The floor of a rescue quadcopter's hub carries four arms above and the battery carrier below. From its centre, with x to the left and y to the rear, each arm (at 45° to the nose) has two clamp blocks at radii 46 and 90 mm, with M3 screws 17 mm either side of its axis and a key screw on it at 90 mm; hangers take M3 at x = ±20 and ±40, y = ±84 mm; a power board stands on a 45 mm square of M3, its heavy leads soldered from below at radius 45 mm on all four sides and 31 mm on the right; a battery socket, 12.6 × 25.6 mm with screws 36 mm apart, passes through at x = −89 mm, and leads at +89 mm. Hard landings pull 121 N at each rear hanger and bend each arm's root with 50 N m, shared with a plate 35 mm above; expect salt spray, camera electronics 103 mm ahead, and 50 plates a year.

Everything here meets a flat face, so the part is a plate, routed and drilled from phenolic laminate. Laminate doesn't rust, and it insulates beside the soldered leads.

The outermost screws, at the hangers, lie at radius 93 mm. A 200 mm disc leaves room for their washers and stays clear of the camera electronics.

An arm's blocks, 44 mm apart, turn its 50 N m into opposite upright forces of at least 50/0.044 = 1.1 kN. The plate is 3 mm thick, as the battery hangs on it as well; a load test of the hub must confirm this.

Windows 12 × 22 mm let the soldering iron reach the lead pairs. On the right, one 26 mm window serves both sets of joints. Openings of 24 × 26 mm between each arm's blocks save mass, and a 30 mm hole in the middle drains water. Two rim slots, 13 × 26 mm, take the socket and the passing leads.

The part in FreeCAD (millimetres):

```python
"""Bottom plate."""

import math
import FreeCAD as App
import Part
from FreeCAD import Vector

M3_CLEAR = 3.4
ARM_ANGLES = (-135, -45, 45, 135)  # front right, front left, rear left, rear right
ROOT_CLAMPS = (46, 90)
KEY_R = ROOT_CLAMPS[1]
CLAMP_PITCH = 34
PLATE_D = 200
BOTTOM_T = 3  # the battery hangs on this plate
PLATE_CORNER = 4
DRAIN_D, ARM_WINDOW_R, ARM_WINDOW = 30, 68, (24, 26)
SOLDER_WINDOW = (12, 22)
RIM_SLOT_R, RIM_SLOT = 89, (13, 26)  # one takes the AS150U panel socket, the other passes leads
SOCKET_PITCH = 36
BOARD_PITCH = 45
ESC_PADS = ((45, -5.5), (45, 5.5))  # plus and minus, on each side of the power board
BATTERY_PADS = ((-31, 6.5), (-31, -6.5))
RAIL_X = 30
HANGER_Y = 84
HANGER_PITCH = 20
BOTH = (-1, 1)


def circles(places, d):
    """Round holes, as cutters through the plate."""
    return [Part.makeCylinder(d / 2, BOTTOM_T, Vector(x, y, 0)) for x, y in places]


def window(x, size, corner, angle=0):
    """Cutter for a rounded window centred at x, then turned about the plate's axis."""
    length, width = size
    box = Part.makeBox(length, width, BOTTOM_T, Vector(x - length / 2, -width / 2, 0))
    upright = [e for e in box.Edges if e.BoundBox.ZLength > BOTTOM_T / 2]
    return box.makeFillet(corner, upright).rotated(Vector(0, 0, 0), Vector(0, 0, 1), angle)


def turned(angle, x, y):
    a = math.radians(angle)
    return x * math.cos(a) - y * math.sin(a), x * math.sin(a) + y * math.cos(a)


def square(pitch_x, pitch_y, y=0):
    return [(i * pitch_x / 2, y + j * pitch_y / 2) for j in BOTH for i in BOTH]


def four_on(pcd):
    return [turned(a, pcd / 2, 0) for a in ARM_ANGLES]


ROOT_SCREWS = [turned(a, r, s * CLAMP_PITCH / 2) for a in ARM_ANGLES for r in ROOT_CLAMPS for s in BOTH]
KEY_SCREWS = four_on(2 * KEY_R)
HANGERS = square(2 * RAIL_X, 2 * HANGER_Y)
HANGER_SCREWS = [(x + s * HANGER_PITCH / 2, y) for x, y in HANGERS for s in BOTH]
BOARD_SCREWS = square(BOARD_PITCH, BOARD_PITCH)
SOCKET_SCREWS = [(-RIM_SLOT_R, s * SOCKET_PITCH / 2) for s in BOTH]

plate = Part.makeCylinder(PLATE_D / 2, BOTTOM_T)
cutters = circles([(0, 0)], DRAIN_D)
cutters += [window(ARM_WINDOW_R, ARM_WINDOW, PLATE_CORNER, a) for a in ARM_ANGLES]
cutters += [window(RIM_SLOT_R, RIM_SLOT, 2, a) for a in (0, 180)]
# through these the iron reaches the heavy leads' joints, under the power board
cutters += [window(ESC_PADS[0][0], SOLDER_WINDOW, PLATE_CORNER, a) for a in (-90, 0, 90)]
# the fourth is longer, and takes in the battery pads
cutters.append(window((BATTERY_PADS[0][0] - ESC_PADS[0][0]) / 2,
                      (SOLDER_WINDOW[0] + ESC_PADS[0][0] + BATTERY_PADS[0][0], SOLDER_WINDOW[1]),
                      PLATE_CORNER))
cutters += circles(ROOT_SCREWS + KEY_SCREWS + HANGER_SCREWS + BOARD_SCREWS + SOCKET_SCREWS, M3_CLEAR)

result = plate.cut(cutters)
Part.show(result)
```
